On this shaft a toy's slipping gear drives two opposed leg cranks; 100,000 are needed a year. With z = 0 at the gear's mid-plane, the gear turns freely on a 6.2 mm bore from z −2.7 to 2 and backs off 0.8 mm when it slips, pushed toward +z by a spring of 10 mm outside and 8.4 mm inside diameter that bears at z −4 with up to 15 N; a clutch hub with a 5.12 mm bore is fixed from z 2 to 5.3, and cranks with 4.42 mm bores, each with one flat 1.65 mm from the axis on its crank pin's side, are fixed from z ±5.3 out to ±11.2, exactly 180° apart. The cranks' own hubs run in bearings centred at z ±7, the shaft carries 110 mN·m, and a forced leg can pull up to 400 N on a crank at z 12.8.

The spring needs a 10 mm seat on a shaft that is otherwise 6 mm or less. Turning would cut most of a 10 mm bar to chips; heading upsets the collar from 6 mm wire and work-hardens the steel, so I head it in C10C.

From the collar the diameter falls to 6, 5.2 and 4.5 mm on one side, and straight to 4.5 mm on the other. With knurls 0.1 mm proud, each bore passes every smaller seat untouched. The step at z 2 stops the clutch hub and so sets the spring's length, without clip or washer.

Each end has one flat, 1.6 mm from the axis, on opposite sides, so the cranks go on only opposed.

At the bearing the worst pull gives 400 × 5.8 = 2,320 N·mm. The flatted 4.5 mm section has about 7.1 mm³, so it sees 330 MPa. That relies on the cold-worked strength and should be tested. Sharp inner corners at the steps would wear a heading die and could start a crack beside the collar, so each has a 0.2 mm radius. The flats cut it away at their feet, where a 45° slope of 0.2 mm takes its place; the test should bend the shaft with such a foot in tension. The chamfers at the mouths of the hub's and cranks' bores leave room for both.

The part in build123d (millimetres):

```python
"""Crank shaft. Its collar seats the spring. The knurls under the clutch hub and both cranks aren't drawn; one flat at each end, on opposite sides, lets the cranks on only opposed."""

from build123d import *

PLAY = 0.2
COLLAR_T = 1.3
CRANK_SEAT_D, CLUTCH_SEAT_D, GEAR_SEAT_D, SPRING_COLLAR_D = 4.5, 5.2, 6, 10
SHAFT_EDGE, SHAFT_FILLET = 0.4, 0.2
CRANK_FLAT_X = 1.6
FACE = 4
CLUTCH_END = 5.3
SPRING_Z = COLLAR_T - CLUTCH_END
LINK_Z = 11.2


def stepped(steps, end):
    """The corners (r, z) of a shaft from z = -end to end; steps: each diameter, and where it ends."""
    starts = [-end, *(z for _, z in steps)]
    (first, _), *side, (last, _) = [(d / 2, z) for (d, to), start in zip(steps, starts) for z in (start, to)]
    return [(0, -end), (first - SHAFT_EDGE, -end), (first, SHAFT_EDGE - end), *side, (last, end - SHAFT_EDGE), (last - SHAFT_EDGE, end), (0, end)]


def crank_shaft_profile():
    end = LINK_Z - PLAY
    return stepped([(CRANK_SEAT_D, -CLUTCH_END), (SPRING_COLLAR_D, SPRING_Z), (GEAR_SEAT_D, FACE / 2), (CLUTCH_SEAT_D, CLUTCH_END), (CRANK_SEAT_D, end)], end)


with BuildPart() as shaft:
    with BuildSketch(Plane.XZ) as profile:
        Polygon(*crank_shaft_profile(), align=None)
        inner_corners = [(CRANK_SEAT_D / 2, -CLUTCH_END), (GEAR_SEAT_D / 2, SPRING_Z), (CLUTCH_SEAT_D / 2, FACE / 2), (CRANK_SEAT_D / 2, CLUTCH_END)]
        fillet([profile.vertices().sort_by_distance(corner)[0] for corner in inner_corners], SHAFT_FILLET)
    revolve(axis=Axis.Z)
    # Each flat cuts the radius away at its foot, and leaves a slope of the same size there
    flat, far = CRANK_FLAT_X, CRANK_FLAT_X + 2
    cut = [(flat, LINK_Z), (flat, CLUTCH_END + SHAFT_FILLET), (flat + SHAFT_FILLET, CLUTCH_END), (far, CLUTCH_END), (far, LINK_Z)]
    with BuildSketch(Plane.XZ):
        for way in (1, -1):
            Polygon(*[(way * x, way * z) for x, z in cut], align=None)
    extrude(amount=CRANK_SEAT_D / 2, both=True, mode=Mode.SUBTRACT)

result = shaft.part
```
